- A stand for the sample bottle in the sampling box of a solvent cabinet. Drips and rinse water must pass it to the drain.
- Heights are from the tray's floor, depths from the cabinet's front face.
- Box: side walls 224 mm apart, back of the door at 20 mm, rear wall at 175 mm.
- The tray's front lip is 30 mm high, and the tray can fill to it. The bottle must stay clear of that liquid.
- Two spouts end 264 mm up and 118 mm deep, 45 mm to each side of the middle.
- Drain: 15.85 mm bore in the floor, at mid-width and 150 mm deep.
- Load: a filled 0.5 L bottle, about 8 N.
- Isopropyl alcohol and water, 15 to 30 °C.
- 60 a year.

A perforated table does this job: one piece of 1.5 mm 304 sheet, laser-cut and folded down at front and back into two legs. At 60 a year it needs no tool of its own, and 304 bears both alcohol and water.

- **Height, 70 mm.** The bottle stands 40 mm above the lip, so a full tray does not wet it. Under the spouts 194 mm remains for the bottle.
- **Top, 220 × 135 mm.** It leaves 2 mm at each side wall, and 10 mm to the door and to the rear wall. Liquid that lands outside the legs gets round their ends through the side gaps.
- **Holes, 28 of 8 mm.** Together they open 28 × 50 = 1,400 mm², against 197 mm² in the drain, so the grid never holds the flow back.
- **Legs.** They run the full width and are welded to the floor. The drain lies between them, 5.6 mm clear of the rear one.

The model, in CadQuery:

```python
"""Sample grid. The bottle stands on it, and drips fall through.

The origin is the middle of its top, 70 above the tray's floor and 97.5 behind the cabinet's front face; y runs to the rear.
"""

import cadquery as cq

SKIN = 1.5
RECESS_W = 224
SAMPLE_DEPTH = 175
SAMPLE_LIP = 30

GRID_H = SAMPLE_LIP + 40
w = RECESS_W - 4
h = SAMPLE_DEPTH - 40
t = SKIN

# Space between the flanges, with the inside radius of the folds
inside = (
    cq.Workplane("XY", origin=(0, 0, -GRID_H))
    .box(w, h - 2 * t, GRID_H - t, centered=(True, True, False))
    .edges("|X and >Z")
    .fillet(t)
)

# Sheet with its face on z = 0, and flanges folded down at +y and -y
piece = (
    cq.Workplane("XY", origin=(0, 0, -GRID_H))
    .box(w, h, GRID_H, centered=(True, True, False))
    .edges("|X and >Z")
    .fillet(2 * t)
    .cut(inside)
)

# Drip holes
result = (
    piece.faces(">Z")
    .workplane(origin=(0, 0, 0))
    .rarray(30, 30, 7, 4)
    .hole(8)
)
```
